A work platform's frame is made of square tube, 60 × 60 × 4 mm. M12 bolts pass straight down through it and hold a railing on top. Tightened on the bare tube, they would pull its walls in.

1. The piece must carry the bolt's clamping force, up to 25 kN, past the tube's walls.
2. A plate with 13.5 mm holes lies flat on top of the tube. Below it lies either a threaded bar or the bolt's bare nut, 18 mm across flats. Nothing may stand proud.
3. It must stay in place when the bolt is out, as the frame is welded and painted long before the railing arrives.
4. The tube's holes can be cut to suit.
5. 192 a year.

A short length of thick-walled tube round the bolt takes the clamping force instead of the frame. I use S235 tube, 24 mm outside with a 5 mm wall, sawn to 60 mm so that it ends flush with both faces of the frame. The 14 mm bore lets an M12 bolt through with room for small errors in the neighbours' holes.

Its section is π × (24² − 14²) / 4 = 298 mm². At 25 kN it sees 84 MPa, well under the steel's 235. The bare nut is the sharper spot: it touches only a ring of about 60 mm², with some 400 MPa of local pressure, so the bolt shouldn't be tightened harder.

The frame gets 24.5 mm holes through both walls, since a 24 mm tube could jam in 24 mm ones. The bush is slid in and welded at its ends, and the beads are ground flush, or the plate above and the bar below wouldn't lie flat. What is left of the weld has only the bush's own weight to hold. Then it is painted with the frame. Before it goes in, the saw cut is the only work on it.

CAD program (CadQuery, mm):

```python
"""Platform bush."""

import cadquery as cq

FRAME_TUBE = (60, 60, 4)
PLATFORM_BUSH = (24, 5)


def make_platform_bush():  # keeps a through bolt from crushing the tube
    diameter, wall = PLATFORM_BUSH
    return (
        cq.Workplane("XY")
        .circle(diameter / 2)
        .circle(diameter / 2 - wall)
        .extrude(FRAME_TUBE[1] / 2, both=True)
    )


result = make_platform_bush()
```
